Datum: centre plane x = 0; y = 0 at the ends of the camera recess's two bosses, y rearward; z = 0 on the base's upper plate.
- Holds the depth camera of a delivery robot behind its window, and also holds the moulded recess in front of it.
- Upper plate: M3 threads at x ±58, y 24.
- Recess: boss ends at x ±54, z 64, taking screws from behind; the window's rear face is at y -10.
- Camera, 75 g: nose 84 x 19 mm, 9 mm long, centred at z 64; behind it a flange 122 x 16 x 2 mm with holes at x ±54, and behind that a body 90 x 21 mm, 20 mm deep. The nose should end 2 to 5 mm behind the window.
- Load: a 50 N push on the recess.
- Room: deck at z 76; deck clips from x ±86; the front shell's ledge under the deck, z 71.5 to 74, from x ±69.
- Indoors, dry. 3,000 a year.

One pair of screws can hold camera and recess together if the bracket lies between them. So it is a plain angle in 2 mm aluminium 5052-H32, laser-cut, folded once and tumbled. Its thickness puts the nose 3 mm behind the window, inside the range asked.

The angle is 132 mm wide. The upright is 72 mm high, 4 mm under the deck, and has an 86 mm wide notch, open at the top, that clears the nose by 1 mm at the sides and 1.5 mm below. The two arms left beside it are 23 mm wide and carry the 3.4 mm screw holes.

The foot runs 34 mm rearward, with its holes at x ±58, so a screwdriver reaches them from above beside the camera.

A 50 N push at z 64 bends the fold with 3.2 N m. Over 132 mm of width that is 36 MPa, far below the 160 MPa that this alloy bears at least before it yields.

The part in OpenSCAD (millimetres):

```openscad
/* Camera bracket, in the robot's coordinates: the brief's datum lies at y = -238 (CAMERA_Y) and z = 166 (UPPER_TOP). */

$fn = 96;

WINDOW_Z = 230;
PLATE_T = 3;
BRACKET_T = 2;
UPPER_Z = 163;
UPPER_TOP = UPPER_Z + PLATE_T;
CAMERA_Y = -238;
CAMERA_SCREW_X = 54;
CAMERA_FEET = [for (s = [1, -1]) [s * 58, -214]];

function arc(c, r, a0, a1, n = $fn / 4) =
    [for (i = [0:n]) let (a = a0 + (a1 - a0) * i / n) c + r * [cos(a), sin(a)]];

module oblong(w, h, r) {
    offset(r = r) square([w - 2 * r, h - 2 * r], center = true);
}

// The section of an L-shaped sheet t thick, bent at an inside radius of t.
module folded(t, depth, height) {
    bend = [2 * t, 2 * t];
    polygon(concat(
        [[depth, 0], [depth, t]],
        arc(bend, t, 270, 180),
        [[t, height], [0, height]],
        arc(bend, 2 * t, 180, 270)
    ));
}

// The profile, read as (y, z), extruded from x0 to x1.
module along_x(x0, x1) {
    translate([x0, 0, 0]) rotate([90, 0, 90]) linear_extrude(x1 - x0) children();
}

// The profile, read as (x, z), extruded from y0 to y1.
module along_y(y0, y1) {
    translate([0, y1, 0]) rotate([90, 0, 0]) linear_extrude(y1 - y0) children();
}

difference() {
    along_x(-66, 66)
        translate([CAMERA_Y, UPPER_TOP])
            folded(BRACKET_T, 34, WINDOW_Z + 8 - UPPER_TOP);

    along_y(CAMERA_Y - 1, CAMERA_Y + 3) {
        translate([0, WINDOW_Z + 9]) oblong(86, 40, 3);
        for (x = [CAMERA_SCREW_X, -CAMERA_SCREW_X])
            translate([x, WINDOW_Z]) circle(d = 3.4);
    }

    for (p = CAMERA_FEET)
        translate([p.x, p.y, UPPER_Z]) cylinder(d = 3.4, h = PLATE_T + 3);
}
```
